- Links the wire guard of a dough mixer to its pivot, one on each side.
- Datum: the pivot's axis, with the guard shut.
- Pivot: a 36 mm head with a level slot, 22.4 mm wide and 6 mm deep, and an M8 thread in its middle.
- Guard: the side leg of its top rail, an 8 mm stainless rod in the same vertical plane as the slot. It rises to the rear at 17 degrees and ends 73 mm ahead of the axis and 72 mm below it. Its straight part is some 220 mm long.
- A fixed pin supports that leg from below, 171 mm ahead and 110 mm below.
- The machine's side wall is 16.5 mm inboard of the slot's inner edge; the arm swings past it through 135 degrees.
- Load: a hand pulling 100 N at the guard's front, 0.66 m away, perhaps all on one side.
- Food area, wiped daily. 1,000 a year.

The pull of 100 N at 0.66 m makes 66 N m, and it acts in the arm's own plane. A flat bar on edge suits that: 6 mm thick and 22 mm high, it sees 66,000 / (6 × 22² / 6) = 136 MPa if one arm takes everything, and half that when both share. That is for its straight parts. At the inside of its two bends, where the radius is only 9 mm, the stress is 1.6 times as high: some 220 MPa for one arm, just over the 210 MPa at which 304 starts to yield, and 110 MPa when both share. Only the edge yields there. The whole section gives way at 6 × 22² / 4 × 210 = 152,000 N mm, or 152 N m, so one arm still holds the 66.

The arm is laser-cut from stainless 304, so its cranked outline costs nothing extra. It lies on top of the rod, since the pin needs the underside, and is welded along 180 mm. From 6 mm at the tip it grows to full height over 100 mm, which avoids a hard step on the thin rod.

Behind the rod it climbs to the pivot and ends in a level tail. The slot's sides carry the turning load with 0.4 mm of play; an M8 screw through a 9 mm hole only holds the tail in. The piece is flat and has no hand, so both sides use the same one.

The model, in CadQuery:

```python
"""Guard arm. It is welded along the top rail, and its level tail lies in the pivot's slot.

The origin is 300 mm ahead of the pivot's axis and 935 mm below it, in the middle of the arm's thickness; y points to the rear.
"""

import cadquery as cq

RAIL_D = 8
RAIL_CORNER = (17, 799)
ARM_ANGLE, ARM_RUN = 17, 220
ARM_T = 6
ARM_H = 22
ARM_TAPER = (40, 140)
ARM = cq.Location((0, *RAIL_CORNER), (1, 0, 0), ARM_ANGLE)
PIVOT = cq.Vector(0, 300, 935)


def over_rail(run, height):
    return (ARM * cq.Location((0, run, RAIL_D / 2 + height))).toTuple()[0][1:]


tip, full = ARM_TAPER
points = [
    over_rail(full, ARM_H / 2),
    over_rail(ARM_RUN, ARM_H / 2),
    (PIVOT.y - 28, PIVOT.z),
    (PIVOT.y + 14, PIVOT.z),
]
middle = cq.Wire.makePolygon([cq.Vector(0, y, z) for y, z in points]).fillet(20)

taper = (
    cq.Workplane("YZ")
    .polyline([over_rail(tip, 0), over_rail(full, 0), over_rail(full, ARM_H), over_rail(tip, ARM_T)])
    .close()
    .extrude(ARM_T / 2, both=True)
)
pivot_hole = cq.Workplane("YZ", origin=PIVOT.toTuple()).circle(9 / 2).extrude(ARM_T, both=True)

result = (
    cq.Workplane("YZ")
    .newObject(middle.offset2D(ARM_H / 2))
    .toPending()
    .extrude(ARM_T / 2, both=True)
    .union(taper)
    .cut(pivot_hole)
)
```
